Keep a wall away from a 226 mm propeller on the outer side of a small quadcopter's arm. With the rotor axis as origin, x outward and z = 0 on the floor of the mounting slots, the blade tips pass 28 mm up. The pod is a drum of 22.5 mm radius with two slots, 4.9 mm wide and 5 mm high, centred at y = ±16.3 and running outward from x = 7.2. A 2 mm tapping screw comes up through each slot's floor at x = 10 and reaches 4.4 mm into it. The wall may push with 5 N anywhere, and nothing may reach further than 150 mm from the axis. The aircraft is short of mass. 200,000 a year.

It should bend and come back, so I choose nylon, moulded in one piece. Two tongues, 4.6 mm wide and 4.8 mm high, fill the slots, and the screws cut into their 1.6 mm holes.

Four struts carry the rail. They are nearly 6 mm deep at the pod, where the bending is greatest, and about 3 mm at the rail. The rail's corners lie 123 to 131 mm from the axis. Its free ends overhang the last struts by 32.6 mm: 5 N x 32.6 = 163 N mm, over 4.5 mm³, gives 36 MPa.

The free ends carry 9.8 mm balls, so that they don't snag. These are cored from below, as solid ones would sink. All bars have 0.7 mm chamfers.

The rail's top is about 5 mm below the blades' plane. That suits slow touches; a hard bump can roll it up into the blades.

CAD program (FreeCAD, mm):

```python
"""Guard. Its tongues lie on z = 0; the origin is on the rotor's axis."""

import math
import FreeCAD as App
import Part
from FreeCAD import Vector

SEAM = 110
PILOT_D = 1.6
GUARD_Z, TONGUE_W, TONGUE_START, GUARD_SCREW = 105, 4.6, 7.4, (10, 16.3)
RAIL = [(63, 106, 14.5, 2.9, 3), (90.5, 88.5, 18.5, 3.2, 3.3), (126, 36.5, 21.5, 3.2, 3.5)]
INNER_STRUT = [(18, 15.3, 3.1, 2.9, 5.9), (38, 22.2, 4.7, 2.9, 5.5), (58, 29.2, 7.3, 2.8, 4.9), (77, 36, 10.6, 2.8, 4.3), (94, 42, 14, 2.8, 3.7), (126, 36.5, 21.4, 2.6, 2.9)]
OUTER_STRUT = [(15.2, 18.2, 3.1, 2.7, 5.7), (33, 27.1, 4.4, 2.8, 5.3), (51, 36, 6.7, 2.8, 4.8), (68, 44.5, 9.6, 2.8, 4.2), (85, 53, 13, 2.8, 3.7), (90.5, 88.5, 18.4, 2.5, 2.7)]
BALL_D, BAR_CHAMFER = 9.8, 0.7
GUARD_ROOT = [(19.8, 16), (17.4, 20.4), (14.2, 19.5)]  # where a tongue meets its struts


def tan(degrees):
    return math.tan(math.radians(degrees))


def across(x, y):
    """A point on either side of an arm."""
    return [(x, y), (x, -y)]


def peg(d, x, y, z0, z1, draft):
    """A round core pin, d across at z0, that narrows toward z1."""
    h, base = z1 - z0, Vector(x, y, z0)
    return Part.makeCone(d / 2, d / 2 - h * tan(draft), h, base) if draft else Part.makeCylinder(d / 2, h, base)


def prism(points, z0, z1):
    corners = [Vector(x, y, z0) for x, y in points]
    return Part.Face(Part.makePolygon(corners + corners[:1])).extrude(Vector(0, 0, z1 - z0))


def bar(path):
    """A bar with chamfered edges through (x, y, z, width, depth), mitred at its corners."""
    rings = []
    for k, (x, y, z, w, h) in enumerate(path):
        ways = [Vector(b[0] - a[0], b[1] - a[1], 0).normalize() for a, b in list(zip(path, path[1:]))[max(k - 1, 0):k + 1]]
        along = (ways[0] + ways[-1]).normalize()
        sideways = Vector(-along.y, along.x, 0) * (1 / along.dot(ways[0]))
        a, b, c = w / 2, h / 2, BAR_CHAMFER
        corners = [(a, c - b), (a, b - c), (a - c, b), (c - a, b), (-a, b - c), (-a, c - b), (c - a, -b), (a - c, -b)]
        points = [Vector(x, y, z + up) + sideways * out for out, up in corners]
        rings.append(Part.makePolygon(points + points[:1]))
    return Part.makeLoft(rings, True, True)


def guard_paths():
    flipped = lambda path: [(x, -y, *rest) for x, y, *rest in path]
    return [RAIL + flipped(RAIL)[::-1], INNER_STRUT, OUTER_STRUT, flipped(INNER_STRUT), flipped(OUTER_STRUT)]


x, y = GUARD_SCREW
high = SEAM - GUARD_Z - 0.2
solids = [bar(path) for path in guard_paths()]
for side in (1, -1):
    root = [(TONGUE_START, y - TONGUE_W / 2), (19.6, y - TONGUE_W / 2), *GUARD_ROOT, (13.2, y + TONGUE_W / 2), (TONGUE_START, y + TONGUE_W / 2)]
    solids.append(prism([(a, side * b) for a, b in root], 0, high))
cores = [peg(PILOT_D, a, b, -1, high + 1, 0) for a, b in across(x, y)]
ball_z = RAIL[0][2]
for a, b in across(*RAIL[0][:2]):
    centre = Vector(a, b, ball_z)
    ball = Part.makeSphere(BALL_D / 2, centre)
    ball.rotate(centre, Vector(0, 0, 1), 150)
    solids.append(ball)
    cores.append(peg(5.4, a, b, ball_z - BALL_D / 2, ball_z + 2.2, 2))  # cored from below

guard = solids[0].multiFuse(solids[1:])
for core in cores:
    guard = guard.cut(core)

result = guard.removeSplitter()
Part.show(result)
```
